- Outer face of a robot's drive wheel; it turns, shows, and gets knocked. z = 0 is the wheel's middle, minus is outward.
- Rim: 111 H7 bore, end face at z = -28, three M4 threads on a 119 circle. The tread's bore, 138, runs on to z = -30.
- 6005 bearing, 47 x 12, z -31 to -19, 1,100 N. Its inner ring floats on the shaft.
- A sensor cup, 33 across and 8.5 deep, sits on the axis from z = -41.
- Fixed coil ends reach z = -25.1 out to radius 52. Inside them the fixed stator carrier, a ring of 59 bore round the bearing, reaches z = -23.5.
- A round label, 94.5 across, needs a flat.
- Nothing beyond z = -50.
- IP65, hosed floors.
- Dealers take it off with hand tools to reach the sensor.
- 3,000 a year.

Bearing and sensor cup stack up to z = -41, so the cap has to bulge: a dome with its flat at z = -44 covers them and takes the label. It is forged from 6061 and heat-treated to T6, which stands knocks and anodises evenly, as a die-casting wouldn't.

The forged hollow has 5° of draft and six ribs, 7 mm high, between the bearing boss and the outer wall. Spigot, bearing seat and cup seat are cut in one chucking, so the sensor runs true to the wheel. The spigot is bored to 106 mm, clear of the coils, and carries an O-ring inside the screw circle.

Six counterbores share that circle. Three take screws, which is enough since a floating bearing passes hardly any side force. The other three have M5 threads that push the cap off against the rim's face.

CAD program (FreeCAD, mm):

```python
"""Cap."""

import math
import FreeCAD as App
import Part
from FreeCAD import Vector

LEAD = 0.5  # lead-in chamfer of seats and spigots
SLIP = 0.04  # clearance of the spigot in the rim
OUTER_FIT = 0.05  # interference of the bearing's seat, held to JS6: at 50 K warmer 0.02 of grip is left, and the loosest pair is still tight
FORGE_DRAFT = 5
TREAD_W = 60
RIM_W = 56
RIM_Z = RIM_W / 2
CAP_SEAT_D = 111
STATOR_BORE = 65
CAP_BEARING = (25, 47, 12)
CAP_BEARING_Z = -31
CAP_BOSS_Z = CAP_BEARING_Z + CAP_BEARING[2]
CORD_GROOVE_W = 2.1
CORD_GROOVE_DEPTH = 1.2
SPIGOT_Z, CORD_Z = 22, 24.7  # end of the spigot and middle of its groove, both measured from z = 0 toward minus
CAP_D, DOME_H, DOME_CORNER_R, DOME_SHOULDER, DOME_FLANK = 137.8, 14, 51, 6, 100
DOME_Z = -TREAD_W / 2 - DOME_H
CAP_PCD, CAP_HOLES, CAP_HOLE_ANGLE, COUNTERBORE_D = 119, 6, 78, 7.5
CAP_SCREWS = CAP_HOLES // 2
JACK_ANGLE = CAP_HOLE_ANGLE + 360 / CAP_HOLES
JACK_D = 5  # M5 jacking threads in the three empty counterbores
CAP_FLOOR_Z, CAP_POCKET_D, CAP_BOSS_D, CAP_FILLET = -40, 104, 56, 4
COIL_ROOM_D, COIL_ROOM_Z = 106, -27  # bored, so that the spigot runs clear of the coil ends
CAP_RIBS, CAP_RIB_W, CAP_RIB_H, CAP_RIB_RADII = 6, 5, 7, (1.5, 2)
ENCODER_ROOM_D = 40
SCREW_HOLE = 4.5
FLANGE_T = 4
SCREW_Z = RIM_Z + FLANGE_T
CUP_D = 33
CUP_H = 8.5
CUP_Z = -41
AXIS = Vector(0, 0, 1)


def tan(degrees):
    return math.tan(math.radians(degrees))


def revolve(section):
    return section.revolve(Vector(0, 0, 0), AXIS, 360)


def line(start, end):
    return Part.LineSegment(start, end).toShape()


def arc(start, end, centre):
    """The shorter arc from start to end."""
    middle = (start + end) * 0.5 - centre
    middle.normalize()
    return Part.Arc(start, centre + middle * (start - centre).Length, end).toShape()


def half_section(*corners):
    """A face to revolve, through corners (diameter, z)."""
    points = [Vector(d / 2, 0, z) for d, z in corners]
    return Part.Face(Part.makePolygon(points + points[:1]))


def band(bore, outside, z0, z1):
    """The half section of a plain ring."""
    return half_section((bore, z0), (outside, z0), (outside, z1), (bore, z1))


def cord_groove(seat_d, z):
    return band(seat_d - 2 * CORD_GROOVE_DEPTH, seat_d, z - CORD_GROOVE_W / 2, z + CORD_GROOVE_W / 2)


def blend_ribs(pocket, crest_z, crest_radius, root_radius):
    """Rounds the crests of the ribs just cut from a hollow, then their roots."""
    crests = [edge for edge in pocket.Edges
              if type(edge.Curve) is Part.Line and abs(edge.CenterOfMass.z - crest_z) < 0.01]
    pocket = pocket.makeFillet(crest_radius, crests)
    walls = [face for face in pocket.Faces if type(face.Surface) is Part.Toroid]
    roots = [edge for wall in walls for edge in wall.Edges if type(edge.Curve) is not Part.Circle]
    return pocket.makeFillet(root_radius, roots)


def cap_pocket():
    """The forged hollow round the cap's bearing boss, with its ribs"""
    slope, top = 2 * tan(FORGE_DRAFT), CAP_BOSS_Z + 2
    boss_d = CAP_BOSS_D + slope * (CAP_BOSS_Z - CAP_FLOOR_Z)
    wall_d = CAP_POCKET_D + slope * (CAP_FLOOR_Z + SPIGOT_Z)

    # Floor with its rounds; their seam lies under a rib, which removes it
    run = CAP_FILLET * tan((90 - FORGE_DRAFT) / 2)
    rise = run * math.cos(math.radians(FORGE_DRAFT))
    round_z = CAP_FLOOR_Z + rise
    inner_d, outer_d = boss_d - slope * rise, wall_d + slope * rise
    p1 = Vector(inner_d / 2, 0, round_z)
    p2 = Vector(boss_d / 2 + run, 0, CAP_FLOOR_Z)
    p3 = Vector(wall_d / 2 - run, 0, CAP_FLOOR_Z)
    p4 = Vector(outer_d / 2, 0, round_z)
    up = Vector(0, 0, CAP_FILLET)
    floor = Part.Face(Part.Wire([arc(p1, p2, p2 + up), line(p2, p3), arc(p3, p4, p3 + up), line(p4, p1)]))
    floor = revolve(floor).rotated(Vector(0, 0, 0), AXIS, CAP_HOLE_ANGLE)

    # Drafted walls above the rounds
    walls = revolve(half_section((inner_d, round_z), (outer_d, round_z),
                                 (CAP_POCKET_D + slope * (top + SPIGOT_Z), top),
                                 (CAP_BOSS_D + slope * (CAP_BOSS_Z - top), top)))
    pocket = walls.fuse(floor)

    # Ribs, running into the boss and the outer wall
    x, crest_z = CAP_BOSS_D / 2 - 1, CAP_FLOOR_Z + CAP_RIB_H
    root, crest = CAP_RIB_W / 2, CAP_RIB_W / 2 - CAP_RIB_H * tan(FORGE_DRAFT)
    rib = Part.Face(Part.makePolygon([Vector(x, -root, CAP_FLOOR_Z), Vector(x, root, CAP_FLOOR_Z),
                                      Vector(x, crest, crest_z), Vector(x, -crest, crest_z),
                                      Vector(x, -root, CAP_FLOOR_Z)]))
    rib = rib.extrude(Vector((CAP_POCKET_D - CAP_BOSS_D) / 2 + 2, 0, 0))
    pocket = pocket.cut([rib.rotated(Vector(0, 0, 0), AXIS, CAP_HOLE_ANGLE + i * 360 / CAP_RIBS)
                         for i in range(CAP_RIBS)])
    return blend_ribs(pocket, crest_z, *CAP_RIB_RADII)


def dome_section():
    """Flat centre, round shoulder and hollow flank, down to the edge that sinks into the tread."""
    corner, edge = Vector(DOME_CORNER_R, 0, DOME_Z), Vector(CAP_D / 2, 0, -TREAD_W / 2)
    chord = edge - corner
    outward = Vector(chord.z, 0, -chord.x)
    outward.normalize()
    flank_centre = (corner + edge) * 0.5 + outward * math.sqrt(DOME_FLANK**2 - (chord.Length / 2)**2)

    # The shoulder touches the flat centre and the flank
    z = DOME_Z + DOME_SHOULDER
    x = flank_centre.x - math.sqrt((DOME_FLANK + DOME_SHOULDER)**2 - (z - flank_centre.z)**2)
    shoulder_centre = Vector(x, 0, z)
    shoulder_start = Vector(x, 0, DOME_Z)
    shoulder_end = shoulder_centre + (flank_centre - shoulder_centre) * (DOME_SHOULDER / (DOME_FLANK + DOME_SHOULDER))

    rim, top, bottom = Vector(CAP_D / 2, 0, -RIM_Z), Vector(0, 0, -RIM_Z), Vector(0, 0, DOME_Z)
    return Part.Face(Part.Wire([line(edge, rim), line(rim, top), line(top, bottom), line(bottom, shoulder_start),
                                arc(shoulder_start, shoulder_end, shoulder_centre),
                                arc(shoulder_end, edge, flank_centre)]))


spigot, seat, seat_z = CAP_SEAT_D - SLIP, CAP_BEARING[1] - OUTER_FIT, CAP_BEARING_Z
pocket = cap_pocket()
cap = revolve(dome_section())
cap = cap.fuse(revolve(half_section((0, -RIM_Z), (spigot, -RIM_Z), (spigot, -SPIGOT_Z - LEAD),
                                    (spigot - 2 * LEAD, -SPIGOT_Z), (0, -SPIGOT_Z))))
cap = cap.fuse(Part.makeCylinder(STATOR_BORE / 2, CAP_BOSS_Z + SPIGOT_Z, Vector(0, 0, -SPIGOT_Z)))
cap = cap.cut(pocket)
cap = cap.cut(revolve(band(STATOR_BORE, COIL_ROOM_D, COIL_ROOM_Z, CAP_BOSS_Z)))
# Seat of the 6005, room for its inner ring and seat of the shield cup
cap = cap.cut(revolve(half_section((0, CUP_Z), (CUP_D, CUP_Z), (CUP_D, CUP_Z + CUP_H - LEAD),
                                   (CUP_D + 2 * LEAD, CUP_Z + CUP_H), (ENCODER_ROOM_D, CUP_Z + CUP_H),
                                   (ENCODER_ROOM_D, seat_z), (seat, seat_z), (seat, CAP_BOSS_Z - LEAD),
                                   (seat + 2 * LEAD, CAP_BOSS_Z), (0, CAP_BOSS_Z))))
cap = cap.cut(revolve(cord_groove(CAP_SEAT_D, -CORD_Z)))
# Every second counterbore takes a screw
for start, hole in ((CAP_HOLE_ANGLE, SCREW_HOLE), (JACK_ANGLE, JACK_D)):
    for i in range(CAP_SCREWS):
        angle = math.radians(start + i * 360 / CAP_SCREWS)
        place = Vector(CAP_PCD / 2 * math.cos(angle), CAP_PCD / 2 * math.sin(angle), DOME_Z)
        cap = cap.cut(Part.makeCylinder(COUNTERBORE_D / 2, -SCREW_Z - DOME_Z, place))
        cap = cap.cut(Part.makeCylinder(hole / 2, -RIM_Z - DOME_Z, place))

result = cap
Part.show(result)
```
